- Lower half of the hollow globe in which a pool cleaner's two suction tubes join before the hose.
- Datum: the globe's centre, z along the tubes toward the hose.
- Tubes: 32 mm outside, 28 mm bore, at x ±22.5, ending at z −55. Each has 6 mm holes through both y sides, 5.5 mm from its end. They push in by hand and must come out again without tools.
- Upper half: meets at z 0 on an oval of 120 × 86 mm. Its rebate lies 1.75 mm inside the skin and is 3.3 mm deep.
- Collar: two bores, 37.6 mm at z −75 widening to 38 mm at z −53, cemented on round the tubes' ends.
- Pull toward the hose: 100 N. Suction: 0.3 bar. Pieces of 15 mm pass through.
- 30,000 a year, for sun and chlorine.

Two tubes have to end in one room, so the shell is a half globe with two sockets under it. It is moulded in ASA, which bears sun and takes solvent cement at the seam and under the collar. The wall is 3 mm; 0.3 bar on a 60 mm radius gives only 0.03 × 60 / 6 = 0.3 MPa.

The sockets are 27 mm deep, with a 32.1 mm bore at the bottom. In each, two springy tongues with 0.7 mm barbs click into the tube's holes. Four barbs share the 100 N, 25 N each. Their sides slope, so a twist lifts them out.

Outside, the sockets taper to match the collar and end in a step that stops it.

A tongue 3 mm high runs round the seam. It gives about 940 mm² of cement, or 0.1 MPa under the pull.

The part in CadQuery (millimetres):

```python
"""Globe lower shell."""

import math
import cadquery as cq

TUBE_D, TUBE_WALL, TUBE_PITCH = 32, 2, 45  # 32 x 2 PVC pipe
TUBE_START, TUBE_LENGTH = 113, 410
SOCKET_BORE = TUBE_D + 0.1  # push-in socket for 32 mm pipe, at its bottom; the draft widens it
LATCH_W, LATCH_T, LATCH_SLIT = 8, 1.6, 1.2  # a springy tongue in each side of each socket
LATCH_TIP, LATCH_ROOT = 4.2, 17  # from the socket's bottom
LATCH_BARB, LATCH_HOLE_D = 0.7, 6  # how deep its barb stands in the tube's hole
BARB_HALF, BARB_LONG, BARB_R, BARB_FLANK, BARB_RAMP = 2.3, 3.2, LATCH_HOLE_D / 2 - 0.1, 40, 22
BARB_CATCH = 3
DRAFT, BORE_DRAFT = 1, 0.5
LEAD_IN = 0.5
SOCKET_R = 19
HUB_HALF = 30
GLOBE_AT, GLOBE_WALL = 578, 3
GLOBE_R, GLOBE_SIDE, GLOBE_HALF = 60, 43, 52  # half axes: across the tubes, to the side, along the tubes
GLOBE_SOCKET_START, GLOBE_SOCKET_R, GLOBE_LEG_R = 496, 18.6, 20
SEAM_W, SEAM_DEEP = 1.8, 0.8
BALL_SEAM_X, BALL_SEAM_R = 22.5, 68  # the curved seams of the ball pattern
TONGUE, GLOBE_LAP = 3, 1.85  # the tongue's height, and how far under the skin it stands
LEG_ROOT = -30
LEG_ROOM_END = -20
COLLAR_AT, COLLAR_PITCH, COLLAR_RIB_T = 514, 9.5, 3.5
COLLAR_HALF = COLLAR_PITCH + COLLAR_RIB_T / 2


def tan(angle):
    return math.tan(math.radians(angle))


TUBE_XS = (-TUBE_PITCH / 2, TUBE_PITCH / 2)


def turned(points):
    """A solid of revolution about z from (radius, height) points."""
    return cq.Workplane("XZ").polyline(points).close().revolve(360, (0, 0, 0), (0, 1, 0))


def latch_slots():
    """What frees the tongue in the +y side of a socket: a slot round three of its sides, and a recess in which it lifts."""
    half, back = LATCH_W / 2, SOCKET_BORE / 2 + LATCH_T
    wide, deep = half + LATCH_SLIT, HUB_HALF - back
    grow = deep * tan(DRAFT)
    recess = (
        cq.Workplane("XZ", origin=(0, back, LATCH_ROOT / 2))
        .rect(2 * wide, LATCH_ROOT)
        .workplane(offset=-deep)
        .rect(2 * (wide + grow), LATCH_ROOT + 2 * grow)
        .loft(ruled=True)
    )
    slot = (
        cq.Workplane("XZ", origin=(0, back, 0))
        .polyline([
            (-wide, 0), (wide, 0), (wide, LATCH_ROOT), (half, LATCH_ROOT),
            (half, LATCH_TIP), (-half, LATCH_TIP), (-half, LATCH_ROOT), (-wide, LATCH_ROOT),
        ])
        .close()
        .extrude(back - TUBE_D / 2 + 1.2)
    )
    return recess.union(slot)


def barb_bar(length):
    """A bar with the barb's section, which slopes to both sides, from the socket's bottom."""
    crest, root, back = TUBE_D / 2 - LATCH_BARB, SOCKET_BORE / 2 + 0.3, SOCKET_BORE / 2 + LATCH_T
    side = [(BARB_HALF - (root - crest) / tan(BARB_FLANK), crest), (BARB_HALF, root), (BARB_HALF, back)]
    return cq.Workplane("XY").polyline(side + [(-x, y) for x, y in reversed(side)]).close().extrude(length)


def latch_barb():
    """The barb on the tongue's tip. Its catch is upright and curved as the tube's hole is, so that a pull can't lift it."""
    length, crest = LATCH_TIP + BARB_LONG, TUBE_D / 2 - LATCH_BARB
    ramp_at, middle = LATCH_TIP + 0.5, BARB_CATCH + BARB_R
    ramp = (
        cq.Workplane("YZ")
        .polyline([
            (crest - (ramp_at + 1) * tan(BARB_RAMP), -1),
            (SOCKET_R, -1),
            (SOCKET_R, length + 1),
            (crest + (length + 1 - ramp_at) * tan(BARB_RAMP), length + 1),
        ])
        .close()
        .extrude(LATCH_W, both=True)
    )
    catch = (
        cq.Workplane("XZ")
        .moveTo(-BARB_R, middle)
        .threePointArc((0, BARB_CATCH), (BARB_R, middle))
        .lineTo(BARB_R, middle + LATCH_ROOT)
        .lineTo(-BARB_R, middle + LATCH_ROOT)
        .close()
        .extrude(-SOCKET_R)
    )
    return barb_bar(length).intersect(ramp).intersect(catch)


def latch_places(bottom, turn=0):
    """Both sides of both sockets, whose bottoms lie at this height; turned by 180 degrees, their mouths look down."""
    return [
        cq.Location((x, 0, bottom), (0, 1, 0), turn) * cq.Location((0, 0, 0), (0, 0, 1), side)
        for x in TUBE_XS
        for side in (0, 180)
    ]


def globe_ball(inset):
    x, y, z = ((half - inset) / GLOBE_HALF for half in (GLOBE_R, GLOBE_SIDE, GLOBE_HALF))
    ball = cq.Workplane("XY").sphere(GLOBE_HALF).rotate((0, 0, 0), (0, 0, 1), 30).val()
    return cq.Workplane(obj=ball.transformGeometry(cq.Matrix([[x, 0, 0, 0], [0, y, 0, 0], [0, 0, z, 0]])))


def globe_dome():
    """The lower half of the globe, solid, with the seams of a ball."""
    deep = 2 * (GLOBE_R + 5)
    seams = (
        cq.Workplane("XZ")
        .pushPoints([(-BALL_SEAM_X - BALL_SEAM_R, 0), (BALL_SEAM_X + BALL_SEAM_R, 0)])
        .circle(BALL_SEAM_R + SEAM_W / 2)
        .circle(BALL_SEAM_R - SEAM_W / 2)
        .extrude(deep / 2, both=True)
        .union(cq.Workplane("XY").box(SEAM_W, deep, 3 * GLOBE_HALF))
        .union(cq.Workplane("XY").box(3 * GLOBE_R, deep, SEAM_W))
    )
    upper = cq.Workplane("XY").box(3 * GLOBE_R, 3 * GLOBE_R, 2 * GLOBE_HALF, centered=(True, True, False))
    return globe_ball(0).cut(seams).union(globe_ball(SEAM_DEEP)).cut(upper)


def globe_plug(inset, high, taper):
    """An oval boss that stands on the globe's seam."""
    top = inset + high * tan(taper)
    return (
        cq.Workplane("XY")
        .ellipse(GLOBE_R - inset, GLOBE_SIDE - inset)
        .workplane(offset=high)
        .ellipse(GLOBE_R - top, GLOBE_SIDE - top)
        .loft(ruled=True)
    )


def globe_leg_room():
    """One tube socket, and the passage from it into the globe."""
    start, stop = GLOBE_SOCKET_START - GLOBE_AT, TUBE_START + TUBE_LENGTH - GLOBE_AT
    mouth, bore, leg = SOCKET_BORE / 2 + (stop - start) * tan(BORE_DRAFT), TUBE_D / 2 - TUBE_WALL, GLOBE_LEG_R - GLOBE_WALL
    return turned([(0, start), (mouth + LEAD_IN, start), (mouth, start + LEAD_IN), (SOCKET_BORE / 2, stop), (bore, stop), (bore + 0.1, stop + 2), (leg, stop + 5), (leg + 0.5, LEG_ROOM_END), (0, LEG_ROOM_END)])


def socket_outside(s):
    return GLOBE_SOCKET_R + (s - GLOBE_SOCKET_START) * tan(BORE_DRAFT)


start, step = GLOBE_SOCKET_START - GLOBE_AT, COLLAR_AT + COLLAR_HALF - GLOBE_AT
leg = turned([(0, start), (GLOBE_SOCKET_R - LEAD_IN, start), (GLOBE_SOCKET_R, start + LEAD_IN), (socket_outside(step + GLOBE_AT), step), (GLOBE_LEG_R, step), (GLOBE_LEG_R + 0.4, LEG_ROOT), (0, LEG_ROOT)])

shell = globe_dome()
for x in TUBE_XS:
    shell = shell.union(leg.translate((x, 0, 0)))
shell = shell.cut(globe_ball(GLOBE_WALL))
shell = shell.union(globe_plug(GLOBE_LAP, TONGUE, 2).cut(globe_plug(GLOBE_WALL - 0.1, TONGUE, -DRAFT)))
for x in TUBE_XS:
    shell = shell.cut(globe_leg_room().translate((x, 0, 0)))
for place in latch_places(TUBE_START + TUBE_LENGTH - GLOBE_AT, 180):
    shell = shell.cut(cq.Workplane(obj=latch_slots().val().moved(place)))
    shell = shell.union(cq.Workplane(obj=latch_barb().val().moved(place)))

result = shell
```
